The right arm of a toy robot hangs on two parallel bars, and this is the lower one. Datum: the underside of the chest plate, the chest's middle plane and this bar's shoulder axis, which is 42 mm out.

The shoulder bearing is a 5.45 mm bore that runs 6.8 mm up from the datum face. The elbow is a 3 mm upright pin, 75 mm from the shoulder, in a jaw open from 0.1 mm above to 7.1 mm below the face. The bar swings 60°. Shut, the elbow lies 13 mm further out and 73.9 mm behind the shoulder.

The upper bar fills 0.2 to 3.7 mm below the face along most of the way. When shut, a wheel and its housing stand 45 mm out, from 3 to 54 mm behind the shoulder; the seat of the wheel's spring stands 43 mm out, from 22 to 30 mm behind it. If a child lifts the toy by this arm, the bar takes 500 N mm of up-and-down bending. 100,000 a year, one per toy.

A straight bar would run into the wheel: 49 mm behind the shoulder its outer edge would be 55 mm out, where only 45 mm is free. So the bar is cranked inward and comes out again behind the wheel.

It lies below the upper bar, 2.9 mm thick and 8 mm wide. At 500 N mm that section sees about 45 MPa. ABS would fail near 40, so I use nylon with 30 % glass, injection moulded.

Both ends rise to 0.2 mm below the chest plate. At the shoulder a 5.2 mm trunnion goes up through the bearing and ends 0.15 mm above it, with a pilot hole for a flanged screw that keeps it in and leaves it free to turn. At the elbow a 3.2 mm eye, 6.6 mm long, runs on the pin and nearly fills the jaw, which limits the door's tilt.

The part in CadQuery (millimetres):

```python
"""Right lower bar, drawn with the arm open.

The chest plate's underside is at z = 48.2, the chest's middle plane at x = 0,
and the shoulder axis at x = -42, y = -232; +y points to the rear.
"""

import math
import cadquery as cq

DRAFT = 1.0
PIN_RUN = 3.2
SCREW_PILOT = 2.1
SHOULDER = (36, -224)
BAR_OFFSET = (6, -8)  # from the upper bar's pins to the lower bar's
BAR, BAR_SHUT, BAR_SWING = 75, 80, 60


def polar(origin, radius, degrees):
    return origin[0] + radius * math.cos(math.radians(degrees)), origin[1] + radius * math.sin(math.radians(degrees))


def heading(a, b):
    return math.degrees(math.atan2(b[1] - a[1], b[0] - a[0]))


def shifted(point, by):
    return point[0] + by[0], point[1] + by[1]


ELBOW_OPEN = polar(SHOULDER, BAR, BAR_SHUT - BAR_SWING)


def band(points, width):
    """A strip along a bent line."""
    ways = [heading(a, b) for a, b in zip(points, points[1:])]
    turns = list(zip([ways[0], *ways], [*ways, ways[-1]]))

    def edge(side):
        return [
            polar(p, width / 2 / math.cos(math.radians(b - a) / 2), (a + b) / 2 + side * 90)
            for p, (a, b) in zip(points, turns)
        ]

    outline = edge(-1) + edge(1)[::-1]
    return cq.Sketch().polygon([*outline, outline[0]])


def cone(place, d, start, end, draft=DRAFT):
    """A round post or hole along z; it narrows from start to end by the draft."""
    height = abs(end - start)
    return cq.Solid.makeCone(
        d / 2,
        d / 2 - height * math.tan(math.radians(draft)),
        height,
        cq.Vector(*place, start),
        cq.Vector(0, 0, math.copysign(1, end - start)),
    )


LOWER_BAR_Z = (41.4, 44.3)
UPPER_BAR_Z = (44.5, 48)
POST = 5.2
SHOULDER_TOP = 55
LOWER_SHOULDER = shifted(SHOULDER, BAR_OFFSET)

low, top = LOWER_BAR_Z
elbow = shifted(ELBOW_OPEN, BAR_OFFSET)

# The bends are rounded; the square ends lie inside the posts
bends = cq.selectors.BoxSelector((48, -240, -1), (108, -180, 1))
outline = (
    band([LOWER_SHOULDER, (53.5, -214.8), (60, -202.5), (73, -198), (88, -201.5), (100, -205.5), elbow], 8)
    .vertices(bends)
    .fillet(8)
    .reset()
)

bar = (
    cq.Workplane("XY", origin=(0, 0, low))
    .placeSketch(outline)
    .extrude(top - low, taper=DRAFT)
    .union(cone(LOWER_SHOULDER, 8.2, low, UPPER_BAR_Z[1]))
    .union(cone(elbow, 8.2, low, UPPER_BAR_Z[1]))
)

# Trunnion: it turns in the chest plate, and the flange of a screw keeps it there.
bar = bar.union(cone(LOWER_SHOULDER, POST, UPPER_BAR_Z[1], SHOULDER_TOP + 0.15, 0.5))
# Cored hole for the tapping screw
bar = bar.cut(cone(LOWER_SHOULDER, SCREW_PILOT, SHOULDER_TOP + 0.15, low + 2, 0.6))

# Elbow eye, with a countersink that leads the pin into its bore
bore = cq.Workplane("XY", origin=(*elbow, low)).circle(PIN_RUN / 2).extrude(UPPER_BAR_Z[1] - low)
bar = bar.cut(bore).cut(cone(elbow, PIN_RUN - 0.3 + 1.2, low - 0.15, low + 0.5, 45))

result = bar.mirror("YZ")
```
